Each label feeder has a small motor-control board on the outside of its side plate, where hands grip the feeder when it is swapped. The board needs a guard.

Take the board's centre, on the plate's face, as the datum. The board is 70 mm high and 50 mm wide; with its plugs it stands about 18 mm off the plate. The plate has M3 threads 52 mm above and below the datum. A 5 mm supply cable comes in from the front, square to the board, 17 mm to the left of the datum, through a grommet that needs a 12 mm hole. Three thinner leads leave sideways for motor, encoder and sensor. The driver chip gives off some heat. 480 a year.

Hands and knocks are the only load, so a folded strip of 1.5 mm 5052 sheet will do. That alloy bends without cracking and anodises well.

The section is a hat: 86 mm high and 24 mm deep inside, which leaves 8 mm over the board at top and bottom and about 6 mm above the plugs. Its two lips lie flat on the plate and take one M3 screw each. It is 70 mm wide, so it overhangs the board by 10 mm at each side.

I leave both sides open. The three leads can then come out with their plugs on, air can pass over the driver, and the part needs only four bends and no corner joints. The supply cable gets its own 12 mm hole in the front face, where the grommet keeps it off the cut edge.

CAD program (build123d, mm):

```python
"""Feeder cover.

The board's centre on the plate's face lies at (0, -572, 765). The cover stands out from the plate toward -x;
z is up, and the brief's left, seen from outside, is +y.
"""

from build123d import *

UP = (0, 0, 1)
RIGHT = (1, 0, 0)
BACK = (0, 1, 0)


def span(middle, size):
    return middle - size / 2, middle + size / 2


CLEAR = {3: 3.4, 4: 4.5, 5: 5.5, 6: 6.6, 8: 9, 12: 13.5}
DECK_Z = 680
PAD_Z = DECK_Z - 2
COVER_T = 1.5
FEEDER_T = 12
SEAT_Z = PAD_Z + FEEDER_T
FEEDER_SOCKET = (-40, -555, SEAT_Z)
FEEDER_BOARD_AT = (-572, 765)
FEEDER_COVER = (86, 70, 24, 14)
GROMMET = (6, 12, 15, 1.5)  # bore, hole, rim and its thickness, in the feeder's cover


def facing(point, way):
    """A place at the point whose z axis points that way; x stays x where it can."""
    return Location(Plane(origin=point, x_dir=BACK if abs(way[0]) > 0.9 else RIGHT, z_dir=way))


def across(way, at=0):
    """The sketch plane square to "x" (y, z), "y" (x, z) or "z" (x, y), with the way in which it is extruded."""
    return {"x": (Plane.YZ.offset(at), RIGHT), "y": (Plane.XZ.offset(-at), BACK), "z": (Plane.XY.offset(at), UP)}[way]


def outline(corners):
    """A sketch through corners (u, v) or (u, v, radius)."""
    with BuildSketch(mode=Mode.PRIVATE) as sketch:
        with BuildLine():
            Polyline(*[c[:2] for c in corners], close=True)
        make_face()
        for u, v, radius in [c for c in corners if len(c) > 2 and c[2]]:
            fillet(sketch.vertices().sort_by_distance((u, v, 0))[0], radius)
    return sketch.sketch


def folded(path, thickness):
    """The section of a sheet whose one face follows the path, the metal to its left. A third number is that bend's inner radius."""
    ways = [(Vector(b[:2]) - Vector(a[:2])).normalized() for a, b in zip(path, path[1:])]
    near, far = [], []
    for corner, before, after in zip(path, [ways[0], *ways], [*ways, ways[-1]]):
        turn, inner = before.cross(after).Z, corner[2] if len(corner) > 2 else thickness
        mitre = (before + after) * (thickness / (1 + before.dot(after)))
        radii = (0, 0) if abs(turn) < 1e-6 else (inner + thickness, inner) if turn > 0 else (inner, inner + thickness)
        near.append((*corner[:2], radii[0]))
        far.append((corner[0] - mitre.Y, corner[1] + mitre.X, radii[1]))
    return near + far[::-1]


def prism(axis, limits, corners, mode=Mode.ADD):
    """Extrudes an outline along "x", "y" or "z" between two limits."""
    plane, way = across(axis, min(limits))
    extrude(plane * outline(corners), amount=abs(limits[1] - limits[0]), dir=way, mode=mode)


def drill(points, way, d, depth):
    """Holes into the face that looks that way."""
    with Locations(*[facing(p, way) for p in points]):
        Cylinder(d / 2, depth, align=(Align.CENTER, Align.CENTER, Align.MAX), mode=Mode.SUBTRACT)


FEEDER_COVER_SCREWS = [(0, FEEDER_BOARD_AT[0], z) for z in span(FEEDER_BOARD_AT[1], FEEDER_COVER[0] + FEEDER_COVER[3] + 4)]
FEEDER_LEAD = (FEEDER_SOCKET[1], FEEDER_BOARD_AT[1])  # where the supply enters the cover

high, wide, deep, lip = FEEDER_COVER
low, top = span(FEEDER_BOARD_AT[1], high)
with BuildPart() as cover:
    prism("y", span(FEEDER_BOARD_AT[0], wide), folded([(0, low - lip - 2), (0, low), (-deep, low), (-deep, top), (0, top), (0, top + lip + 2)], COVER_T))
    drill(FEEDER_COVER_SCREWS, RIGHT, CLEAR[3], COVER_T)
    drill([(-deep, *FEEDER_LEAD)], RIGHT, GROMMET[1], COVER_T)

result = cover.part
```
